The front cover of a robot's column has to be held to the frame near its upper edge, on both sides, and released from the rear. The frame there is a 30 mm square post with an M5 nut in the slot of its outer side. From that nut, the cover's fixing block has a flat inner face that begins 68 mm ahead and 42 mm outward and ends 104 mm ahead and 34 mm outward. Two pilot holes for 3.5 mm screws lie on it, 14 and 28 mm from the rear end, level with the nut. A push on the robot, 88 N at most, may press the cover inward at one block. Dry, indoors; 600 a year for 300 robots.

A bent strip bridges post and block with a single M5 screw to undo, which a key reaches from behind. I laser cut it from 3 mm S235, 30 mm wide like the post, and zinc it after tumbling.

It runs straight along the post's side from 12 mm behind the nut to 30 mm ahead. Then it turns outward by 46 degrees and back by 59, so that its end lies flat on the block's slanting face. The holes lie on the strip's centre line, so the same piece, turned over, fits the other side.

The push bends it where it leaves the post, 15 mm ahead of the nut. The screws' middle is 73 mm further on: 88 × 73 = 6.4 N m. With 30 × 3² / 6 = 45 mm³ that gives 143 MPa. A 2 mm strip would see 321 MPa and stay bent.

CAD program (build123d, mm):

```python
"""Front strut. Screwed to a block in the column's front and to the side of a rear post, where a key reaches it once the rear cover is off.

The origin lies on the column's middle line, level with the nut; y runs rearward and z outward. The nut sits at y = 65, in the post's side at z = 80.
"""

import math
from build123d import *

WALL = 3  # formed and moulded covers
COLUMN = [(100, 277, 277, 277), (160, 274, 274, 274), (182, 271, 271, 271), (205, 263, 263, 263), (240, 244, 244, 244),
          (270, 226, 226, 226), (303, 208, 208, 208), (367, 181, 180, 180), (430, 162, 159, 161), (494, 149, 145, 150),
          (558, 141, 135, 145), (600, 138, 130, 144), (655, 137, 125, 146), (720, 137, 121, 154), (768, 138, 119, 162), (900, 142, 116, 179)]
CLEAR = {3: 3.4, 4: 4.5, 5: 5.5, 6: 6.6, 8: 9}
SHEET = 2
POST = 30
POST_X = 65
POST_Y = (-55, 65)
STRUT_Z, STRUT_W, STRUT_TAB, STRUT_BLOCK, STRUT_SCREWS = 705, 30, (-6, -42), (20, 12), (14, 28)
BRACKET_T = 3


def blend(places, values, at):
    """The value at a place, on a smooth curve through the given ones that never overshoots them."""
    at = min(max(at, places[0]), places[-1])
    rates = [(v - u) / (b - a) for a, b, u, v in zip(places, places[1:], values, values[1:])]
    slopes = [0, *(2 * p * q / (p + q) if p * q > 0 else 0 for p, q in zip(rates, rates[1:])), 0]
    k = max(i for i, place in enumerate(places[:-1]) if place <= at)
    step = places[k + 1] - places[k]
    t = (at - places[k]) / step
    return ((1 + 2 * t) * values[k] + t * step * slopes[k]) * (1 - t) ** 2 + ((3 - 2 * t) * values[k + 1] + (t - 1) * step * slopes[k + 1]) * t * t


def outline(corners, inset=0):
    """A polygon through corners (u, v) or (u, v, radius), drawn in by inset."""
    if sum(a[0] * b[1] - a[1] * b[0] for a, b in zip(corners, [*corners[1:], corners[0]])) < 0:
        corners = corners[::-1]
    points, runs = [Vector(c[0], c[1]) for c in corners], []
    for k, corner in enumerate(corners):
        before, after = (points[k] - points[k - 1]).normalized(), (points[(k + 1) % len(points)] - points[k]).normalized()
        turn = math.atan2(before.cross(after).Z, before.dot(after))
        point = points[k] + Vector(0, 0, 1).cross(before + after) * (inset / (1 + before.dot(after)))
        radius = max(corner[2] - inset * math.copysign(1, turn), 0) if len(corner) > 2 and corner[2] else 0
        reach = radius * abs(math.tan(turn / 2))
        runs.append((point - before * reach, before, point + after * reach))
    with BuildSketch() as shape:
        with BuildLine():
            for (start, way, end), (following, _, _) in zip(runs, [*runs[1:], runs[0]]):
                if (end - start).length > 1e-6:
                    TangentArc(start, end, tangent=way)
                if (following - end).length > 1e-6:
                    Line(end, following)
        make_face()
    return shape.face()


def rod(d, start, way, length):
    return Solid.make_cylinder(d / 2, length, Plane(origin=start, z_dir=way))


WIDTH = 1
FRONT = 2


def column_size(z, which, inset=0):
    """Half width or depth of the column at a height, on a skin that lies inset under the outside."""
    size = lambda at: blend([row[0] for row in COLUMN], [row[which] for row in COLUMN], at)
    return size(z) - inset * math.hypot(1, (size(z + 4) - size(z - 4)) / 8)


def strip(path, thickness, radius):
    """The section of a bent strip about a middle line, with that inside radius."""
    points = [Vector(p) for p in path]
    ways = [(b - a).normalized() for a, b in zip(points, points[1:])]
    sides = []
    for side in (1, -1):
        corners = []
        for point, before, after in zip(points, [ways[0], *ways], [*ways, ways[-1]]):
            turn = before.cross(after).Z
            corner = point + Vector(0, 0, 1).cross(before + after) * (side * thickness / 2 / (1 + before.dot(after)))
            corners.append((corner.X, corner.Y, 0 if abs(turn) < 1e-6 else radius + thickness * (turn * side < 0)))
        sides += corners[::side]
    return outline(sides)


def folded(path, width, holes, thickness=SHEET):
    """A bracket bent along a middle line (y, z), centred on x, with holes (diameter, middle, direction)."""
    with BuildPart() as bracket:
        extrude(Plane.YZ * strip(path, thickness, thickness), width / 2, both=True)
        add([rod(d, Vector(at) - Vector(way) * thickness, way, 2 * thickness) for d, at, way in holes], mode=Mode.SUBTRACT)
    return bracket.part


UP = (0, 0, 1)
ACROSS = (1, 0, 0)


def strut_tab(inset):
    """The ends (y, z) of a strut's tab, that far inside the column's front."""
    a, b = column_size(STRUT_Z, WIDTH, WALL), column_size(STRUT_Z, FRONT, WALL)
    ends = [Vector(y, a * math.sqrt(1 - (y / b) ** 2)) for y in STRUT_TAB]
    inward = Vector(0, 0, 1).cross(ends[1] - ends[0]).normalized()
    return [tuple(end + inward * inset)[:2] for end in ends]


def on_tab(along, inset):
    """A place on a strut's tab, its z pointing inward."""
    rear, front = (Vector(0, *end) for end in strut_tab(inset))
    way = (front - rear).normalized()
    return Plane(origin=rear + way * along, x_dir=ACROSS, z_dir=Vector(ACROSS).cross(way))


x, inset = POST_X + POST / 2 + BRACKET_T / 2, STRUT_BLOCK[1] + BRACKET_T / 2
path = [(POST_Y[1] + 12, x), (POST_Y[1] - POST, x), *strut_tab(inset)]
holes = [(CLEAR[5], (0, POST_Y[1], x), UP)] + [(4.2, on_tab(along, inset).origin, on_tab(along, inset).z_dir) for along in STRUT_SCREWS]

result = folded(path, STRUT_W, holes, BRACKET_T)
```
